- Side of a quadcopter's body; joins deck, floor and one motor arm. The same part should serve left and right.
- Positions are (y, z): y to the tail, z up from the ground.
- Deck tabs, 10 × 1.2 mm: y = −41, 8, 62 at z = 54.4. Floor tabs, same size: y = −58, −29, 2, 32.5 at z = 29.4.
- M2 screws into cross ties: (−68, 26.7), (53.5, 26.7), (68.5, 51.7), (−28.5, 47), (−9.5, 47).
- Arm spigot: 13.6 × 9 mm with 2 mm corners, centred at (−19, 47). It must hold the arm's pitch within 0.5° against 466 N·mm.
- Board plugs need access between y = 0 and 50; a camera looks out ahead of y = −50, above z = 36.
- The landing bows are screwed to the floor at y = −29 and 32.5. A key must reach the rear one's screws from the side, and aerials leave near the tail.
- Nothing below z = 20. 6,000 a year.

All the interfaces lie in one plane, so this is a flat plate, routed from 1.2 mm phenolic laminate. It has no handed features and fits either side.

- **Spigot seat:** 13.65 × 9.05 mm, given a finish cut. Over the 9.6 mm straight part of the spigot, 0.05 mm of play is 0.3°. The web to each neighbouring screw hole is 1.6 mm.
- **Tab slots:** 11 × 1.4 mm, so thick sheet still enters and the tabs' square corners clear the round ends.
- **Edges:** the wall stands 1.5 mm beyond deck and floor, leaving 1.4 mm outside each slot. Only the web between the tail's slot and screw hole is as thin. Lugs reach down to z = 24 only where ties run under the floor.
- **Openings:** two windows of 23 × 16 mm with 5 mm corners reach the plugs, the rear one also the landing bow's screws, and a smaller one near the tail lets the aerials out. The nose is cut low for the camera's view.

The model, in build123d:

```python
"""Wall. Lies flat: its x is the frame's y, its y the height."""

from build123d import *

PLATE_T = 1.2
M2_CLEAR = 2.2
DECK_TOP = 55
FLOOR_TOP = 30
ARM_MID = 47
DECK_Z, FLOOR_Z = DECK_TOP - PLATE_T, FLOOR_TOP - PLATE_T
TAB_PLAY, TAB_SLOT_RUN = 0.2, 9.6  # a slot takes the thickest sheet of the stock, and its round ends, this far apart, clear the tab's corners
DECK_TABS = (-41, 8, 62)
BOW_YS = (-29, 32.5)
FLOOR_TABS = (-58, 2, *BOW_YS)  # one at each landing bow
TIE_D = 3.6
TIE_DROP = TIE_D / 2 + 0.3
END_TIES = ((-68, FLOOR_Z - TIE_DROP), (53.5, FLOOR_Z - TIE_DROP), (68.5, DECK_Z - TIE_DROP))  # y, z: under the floor's ends and the deck's tail
ROOT_Y = -19
ROOT_PITCH = 19
SPIGOT_L = 13.6
SPIGOT_W = 9
SPIGOT_R = 2
SPIGOT_PLAY = 0.05
ROOT_TIES = tuple((ROOT_Y + way * ROOT_PITCH / 2, ARM_MID) for way in (-1, 1))  # y, z: one on each side of the spigot
WALL_RAIL = 1.5  # stands above the deck and below the floor
WALL_TOP, WALL_BOTTOM, WALL_LUG = DECK_TOP + WALL_RAIL, FLOOR_Z - WALL_RAIL, 24
WALL_NOSE, WALL_BROW, WALL_HEEL, WALL_TAIL = -70.7, -50, 57, 71.5
WALL_OUTLINE = ((WALL_NOSE, WALL_LUG, 2.5), (-65, WALL_LUG, 2), (-61, WALL_BOTTOM, 3), (46, WALL_BOTTOM, 3), (50, WALL_LUG, 2),
                (WALL_HEEL, WALL_LUG, 2.5), (WALL_HEEL, 33, 8), (WALL_TAIL, 48, 3), (WALL_TAIL, WALL_TOP, 1),
                (WALL_BROW, WALL_TOP, 1.5), (WALL_BROW, 51, 3), (-41, 36, 7), (WALL_NOSE, 32, 2))  # the side view
WALL_WINDOWS = ((10.5, 42, 23, 16, 5), (38.5, 42, 23, 16, 5), (58.5, 46.5, 8, 7, 3))  # y, z, length, height, radius: for the stack's plugs, the bow screws' key and the aerials


def rounded(corners, radius):
    """A polygon with rounded corners: one radius, or one for each corner."""
    with BuildSketch() as shape:
        with BuildLine():
            FilletPolyline(*corners, radius=radius, close=True)
        make_face()
    face = shape.face()
    return face if face.normal_at().Z > 0 else -face


outline = rounded([c[:2] for c in WALL_OUTLINE], [c[2] for c in WALL_OUTLINE])
with BuildPart() as wall:
    with BuildSketch():
        add(outline)
        for y, z, length, height, radius in WALL_WINDOWS:
            with Locations((y, z)):
                RectangleRounded(length, height, radius, mode=Mode.SUBTRACT)
        with Locations((ROOT_Y, ARM_MID)):
            RectangleRounded(SPIGOT_L + SPIGOT_PLAY, SPIGOT_W + SPIGOT_PLAY, SPIGOT_R, mode=Mode.SUBTRACT)
        with Locations(*[(y, DECK_Z + PLATE_T / 2) for y in DECK_TABS], *[(y, FLOOR_Z + PLATE_T / 2) for y in FLOOR_TABS]):
            SlotCenterToCenter(TAB_SLOT_RUN, PLATE_T + TAB_PLAY, mode=Mode.SUBTRACT)
    extrude(amount=PLATE_T)
    with Locations(*END_TIES, *ROOT_TIES):
        Hole(M2_CLEAR / 2)

result = wall.part
```
